The rear of a diesel generator set rests on two rubber mounts that stand wider apart and lower than the alternator's foot. Design the support between them.

Heights count from the mounts' tops, widths from the skid's centre line. The mounts are 75 mm across, at ±185 mm, each with an M12 stud 30 mm long pointing up. The alternator's foot is a flat plate at a height of 80 mm. It reaches ±122 mm, is 110 mm long along the skid, and has holes for M12 bolts at ±100 mm. A spanner must reach all nuts and bolt heads.

Engine, alternator and radiator weigh an estimated 540 kg on four such mounts, 1,320 N each. The mounts sag 2.8 mm, and at each stop the unit swings 4 mm further: 1,320 × 6.8 / 2.8 = 3,200 N per mount for an instant. One per set, 200 a year; the plant room may be damp.

Two low, wide points must carry one high, narrow foot. A single strip bent into a hat shape does it without a weld: cut by laser from S235, folded four times and powder coated.

The strip is 10 mm thick and 90 mm wide. The mount's force acts 85 mm outside the foot's bolt, and the weakest section is at that bolt's hole, where 76.5 mm of width remain: 3,200 × 85 / (76.5 × 10² / 6) = 213 MPa, under the steel's 235. An 8 mm strip would reach 333 MPa and bend.

The flanges lie on the mounts and reach out to 222 mm. Their nuts are open from above, because the alternator's foot ends at 122 mm. The crown's top is at 80 mm, and its bolts go in from below. All bends have an inside radius of 16 mm. Under the crown this leaves the M12 heads 1.6 mm clear of the curve; a larger radius would soon tilt them. All four holes are 13.5 mm.

The model, in build123d:

```python
"""Alternator riser, where it stands in the set: z counts from the floor, so the mounts' tops lie at z = 210; the strip's middle is at x = -480, and y = 0 is the skid's centre line."""

from math import acos, sin, tan
from build123d import *

ADD = Mode.ADD
CUT = Mode.SUBTRACT
METRIC = {4: (7, 2.8, 3.2, 4.5, 0.7), 5: (8, 3.5, 4.7, 5.5, 0.8), 6: (10, 4, 5.2, 6.6, 1), 8: (13, 5.3, 6.8, 9, 1.25),
          10: (16, 6.4, 8.4, 11, 1.5), 12: (18, 7.5, 10.8, 13.5, 1.75), 14: (21, 8.8, 12.8, 15.5, 2), 16: (24, 10, 14.8, 17.5, 2)}
CLEAR = {d: row[3] for d, row in METRIC.items()}
HEAVY_BEND_R = 16  # inside, in 10 mm plate
DECK_Z = 170
MOUNT_H = 40
MOUNT_TOP = DECK_Z + MOUNT_H
BEARER_X = -480
REAR_MOUNTS = [(BEARER_X, -185), (BEARER_X, 185)]
RISER_TOP = 290
RISER_T = 10
RISER_SPOTS = [(BEARER_X, -100), (BEARER_X, 100)]
WAYS = {"+X": (1, 0, 0), "-X": (-1, 0, 0), "+Y": (0, 1, 0), "-Y": (0, -1, 0), "+Z": (0, 0, 1), "-Z": (0, 0, -1)}


def across(axis, level):
    return {"X": Plane.YZ.offset(level), "Y": Plane.XZ.offset(-level), "Z": Plane.XY.offset(level)}[axis]


def rounded_path(points, radii, closed):
    """Straight lines through the points, with an arc at each corner that has a radius."""
    points, stations, edges = [Vector(*p) for p in points], [], []
    for k, (p, r) in enumerate(zip(points, radii)):
        if not r:
            stations.append([p])
            continue
        a, b = (points[k - 1] - p).normalized(), (points[(k + 1) % len(points)] - p).normalized()
        half = acos(a.dot(b)) / 2
        stations.append([p + a * (r / tan(half)), p + (a + b).normalized() * (r / sin(half) - r), p + b * (r / tan(half))])
    for k, station in enumerate(stations):
        onward = stations[(k + 1) % len(stations)][0]
        if len(station) == 3:
            edges.append(Edge.make_three_point_arc(*station))
        if (closed or k + 1 < len(stations)) and (onward - station[-1]).length > 1e-6:
            edges.append(Edge.make_line(station[-1], onward))
    return Wire(edges)


def outline(*points):
    """A closed sketch through (u, v) or (u, v, corner radius)."""
    return Face(rounded_path([p[:2] for p in points], [p[2] if len(p) > 2 else 0 for p in points], True))


def disc(d, at=(0, 0)):
    return Face(Wire.make_circle(d / 2, Plane((*at, 0))))


def folded(t, *line, radius=None):
    """The section of a sheet that lies to the left of the line; its inside bend radius is t unless given."""
    points, r = [Vector(*p) for p in line], radius or t
    ways = [(b - a).normalized() for a, b in zip(points, points[1:])]
    face, back = [], []
    for p, a, b in zip(points, ways[:1] + ways, ways + ways[-1:]):
        q, turn = p + Vector(-a.Y - b.Y, a.X + b.X) * (t / (1 + a.dot(b))), a.cross(b).Z
        radii = (0, 0) if abs(turn) < 1e-9 else (r + t, r) if turn > 0 else (r, r + t)
        face.append((p.X, p.Y, radii[0]))
        back.append((q.X, q.Y, radii[1]))
    return outline(*face, *back[::-1])


def prism(axis, start, end, *sketches, mode=ADD):
    extrude([across(axis, min(start, end)) * sketch for sketch in sketches], abs(end - start), dir=WAYS["+" + axis], mode=mode)


def holes(axis, start, end, d, spots=((0, 0),)):
    prism(axis, start, end, *[disc(d, spot) for spot in spots], mode=CUT)


crown = RISER_TOP - RISER_T
with BuildPart() as riser:
    prism("X", BEARER_X - 45, BEARER_X + 45, folded(RISER_T, (-222, MOUNT_TOP), (-128, MOUNT_TOP), (-128, crown), (128, crown), (128, MOUNT_TOP), (222, MOUNT_TOP), radius=HEAVY_BEND_R))
    holes("Z", MOUNT_TOP, RISER_TOP, CLEAR[12], REAR_MOUNTS + RISER_SPOTS)

result = riser.part
```
